- Carries an adjustable stop blade in front of a pair of rollers.
- Datum: front face of the housing; the rollers project 28 mm from it.
- Housing bore: 10 mm H7, 19.5 mm deep. An M5 set screw meets it from the side, 10 mm in.
- The blade's rear face must be adjustable from 2.5 to 8.5 mm in front of the rollers.
- Blade: 2.8 mm thick, clamped by an M6 x 12 cap screw on the post's axis. It swings and slides when the screw is loose.
- Load: 5 N away from the housing, up to 47 mm from the post's axis.
- The post must not turn when the blade is tightened.
- Needed: 600 a year, for use in grinding grit.

The blade's range means the post stands 30.5 to 36.5 mm out of the housing. A length of 50 mm fills the bore at one end of that travel and keeps more than 13 mm in it at the other.

The diameter is 9.96 mm, a sliding fit in the bore. A flat 11 mm long, 4.5 mm from the axis, lies under the set screw over the whole travel. It stops the post turning, and the marks that the screw leaves on it cannot jam the post in its bore.

The front end has an M6 thread 11 mm deep. The screw uses 9.2 mm of it after passing through the blade.

The 5 N push bends the post with 235 N mm, which moves the blade's tip by about 0.004 mm. Free-cutting steel is stiff enough, so the post is turned from bar, milled for the flat and blackened.

The model, in FreeCAD:

```python
"""Post. z = 0 is its front end, where the blade sits; z runs into the housing, whose front face is at z = POST_OUT as drawn."""

import FreeCAD as App
import Part
from FreeCAD import Vector

BREAK = 0.3
PLAY = 0.04
POST_LOCK_Y = 10
FLAT_DEPTH = 0.5
POST_D = 10
POST_OUT = 31
POST_L = 50
POST_TAP = 11
POST_FLAT = POST_OUT + POST_LOCK_Y + 2.5
POST_FLAT_L = 11


def round_step(d, z0, z1):
    return Part.makeCylinder(d / 2, z1 - z0, Vector(0, 0, z0))


def rims(piece, d, *heights):
    """The circular edges of diameter d at these heights."""
    circles = [e for e in piece.Edges if isinstance(e.Curve, Part.Circle)]
    return [e for e in circles if abs(2 * e.Curve.Radius - d) < 0.01 and any(abs(e.Curve.Center.z - z) < 0.01 for z in heights)]


def set_screw_flat(d, z, length):
    return Part.makeBox(d, d, length, Vector(FLAT_DEPTH - d / 2 - d, -d / 2, z - length / 2))


post = round_step(POST_D - PLAY, 0, POST_L)
post = post.makeChamfer(BREAK, rims(post, POST_D - PLAY, 0, POST_L))
post = post.cut(round_step(6, 0, POST_TAP))
post = post.cut(set_screw_flat(POST_D, POST_FLAT, POST_FLAT_L))

result = post
Part.show(result)
```
